Pushed forward in small steps by friction plates, this rod drives the piston of a hand-held sausage stuffer. The piston screws on its front end and a pull knob on its rear; both have M6 threads 10 mm deep in 9 mm inserts. From the front face of the front bearing, the bearing's 8.2 mm bore runs from 0 to 25 mm back and a guide of 8.3 mm from 49 to 60 mm. The plates, with holes of 8.1 and 8.2 mm, can grip the rod anywhere along its length, and the last one ends at 77 mm. The piston travels 198 mm forward from the bearing's face, and fingers must still get behind the knob at the end. Thrust is 1,000 N, and the plates bend the rod with up to 19 N·m. It gets wet, greasy and wiped. Build 50,000 a year.

The bores call for 8 mm, so strength has to come from the material. Bending of 19 N·m on a section modulus of 50 mm³ gives 380 MPa. Annealed 304 stainless would yield, so I specify cold-drawn 304 bar with a yield of 690 MPa. Its drawn h9 surface is the running surface, and only the ends are turned.

The length between shoulders is 294 mm: 198 mm of travel, 77 mm of mechanism and 19 mm left for fingers in front of the knob.

Each end has a 9 mm long M6 stud, which fits the 10 mm threads without bottoming. A relief 4.6 mm in diameter and 2 mm long lets the thread finish clear, so the piston and knob seat on the shoulder. The two ends are equal, so the rod can be fitted either way round. Chamfers of 0.5 mm help it through the plates and bearings.

CAD program (FreeCAD, mm):

```python
"""Rod. A stud at each end, for the piston and for the knob."""

import FreeCAD as App
import Part
from FreeCAD import Vector

CHAMFER = 0.5
ROD_D = 8
ROD_L = 294
STUD_D = 6
STUD_L = 9
STUD_RELIEF = 4.6
RELIEF_W = 2

rod = Part.makeCylinder(ROD_D / 2, ROD_L)
rims = [e for e in rod.Edges if isinstance(e.Curve, Part.Circle)]
rod = rod.makeChamfer(CHAMFER, rims)

relief = Part.makeCylinder(STUD_RELIEF / 2, RELIEF_W, Vector(0, 0, ROD_L))
stud = Part.makeCylinder(
    STUD_D / 2, STUD_L - RELIEF_W, Vector(0, 0, ROD_L + RELIEF_W)
)
tip = [e for e in stud.Edges if e.CenterOfMass.z > ROD_L + STUD_L - CHAMFER]
stud = stud.makeChamfer(CHAMFER, tip)

# The same stud at the other end
middle = Vector(0, 0, ROD_L / 2)
ends = [relief, stud]
ends += [shape.mirror(middle, Vector(0, 0, 1)) for shape in ends]

result = rod.multiFuse(ends).removeSplitter()
Part.show(result)
```
